All four folding arms of our drone turn on the same pin, so we need 200,000 a year. Distances run from the outer face of the plastic holder that grips it:

- 0 to 4 mm: holder, with a 4.9 mm hole. The pin must stay put in it.
- 4 to 7 mm: cam, bore 5.1 mm. Then a sliding follower, bore 5.2 mm, and a spring of 6 mm inside diameter.
- 15.8 to 17 mm: end wall of the barrel, whose 5.04 mm bore must turn freely on the pin.
- 17 to 17.5 mm: steel washer or strip, kept by a DIN 6799 clip, size 4, 0.7 mm thick.

In the rear arms a liner of 3.3 mm outside diameter passes through the pin, with three motor wires in it. The holder's recess leaves 8.4 mm across for anything outside it. Rotor thrust puts 19 N sideways on the pin at the barrel's end wall; along the pin, spring and thrust pull with up to 39 N. Dry outdoor use.

Wires have to pass, so the pin is a tube: 4.96 mm outside, 3.2 mm inside. The liner is squeezed slightly and holds itself. The outside is 0.06 mm over the holder's hole, a press fit, yet runs free in the barrel's 5.04 mm.

An 8 mm head, 1 mm thick, stops the pin at the holder. The clip's groove starts at 17.5 mm, is 0.75 mm wide and 4 mm across. Only 0.4 mm of wall is left under it, but that ring carries only the pull along the pin: 39 N over 4.5 mm² is 9 MPa. The pin ends at 19.5 mm, with a 0.4 mm chamfer to start it in the hole.

The bore's mouth is opened by 0.6 mm at the head, where the wires bend, and by 0.2 mm at the tip.

Turning from free-cutting steel bar makes all of this, bore and groove included. Nickel keeps rust off.

The model, in build123d:

```python
"""Hinge pin. Hollow, for the rear motors' wires."""

from build123d import *

PIN_SHANK = 4.96
PIN_BORE = 3.2
PIN_L = 19.5
PIN_HEAD = (8, 1)
PIN_CHAMFER = 0.4
PIN_MOUTHS = (0.2, 0.6)
CLIP_GROOVE_D = 4
CLIP_GROOVE_W = 0.75
SHIM = (10, 0.5)
LEAD_IN = 0.3
BARREL_END = 17
CUT = Mode.SUBTRACT


def outline(points, blend=0):
    """A closed wire through the points, its corners blended over that length, or each over its own."""
    ring = [Vector(p) for p in points]
    if not blend:
        return Wire.make_polygon(ring)
    blends = blend if isinstance(blend, list) else [blend] * len(ring)
    toward = lambda k, m: ring[k] + (ring[m] - ring[k]).normalized() * min(blends[k], 0.4 * (ring[m] - ring[k]).length)
    edges = []
    for k, corner in enumerate(ring):
        after = (k + 1) % len(ring)
        if blends[k]:
            edges += [Edge.make_bezier(toward(k, k - 1), corner, toward(k, after))]
        edges += [Edge.make_line(toward(k, after), toward(after, k))]
    return Wire(edges)


def turned(profile, on=Plane.XY):
    """The solid of revolution of a profile (r, z)."""
    face = Face(outline([on.from_local_coords((r, 0, z)) for r, z in profile]))
    return Solid.revolve(face, 360, Axis(on.origin, on.z_dir))


def mouth(z, way, d, on=Plane.XY, by=LEAD_IN):
    """The lead-in of a hole that runs that way from z."""
    return turned([(0, z), (d / 2 + by, z), (d / 2 - 0.1, z + way * (by + 0.1)), (0, z + way * (by + 0.1))], on)


r, (head, thick), groove = PIN_SHANK / 2, PIN_HEAD, BARREL_END + SHIM[1]
with BuildPart() as pin:
    with BuildSketch(Plane.XZ):
        Polygon((0, -thick), (head / 2, -thick), (head / 2, 0), (r, 0), (r, groove), (CLIP_GROOVE_D / 2, groove), (CLIP_GROOVE_D / 2, groove + CLIP_GROOVE_W),
                (r, groove + CLIP_GROOVE_W), (r, PIN_L - PIN_CHAMFER), (r - PIN_CHAMFER, PIN_L), (0, PIN_L), align=None)
    revolve(axis=Axis.Z)
    Hole(PIN_BORE / 2)
    add([mouth(PIN_L, -1, PIN_BORE, by=PIN_MOUTHS[0]), mouth(-thick, 1, PIN_BORE, by=PIN_MOUTHS[1])], mode=CUT)

result = pin.part
```
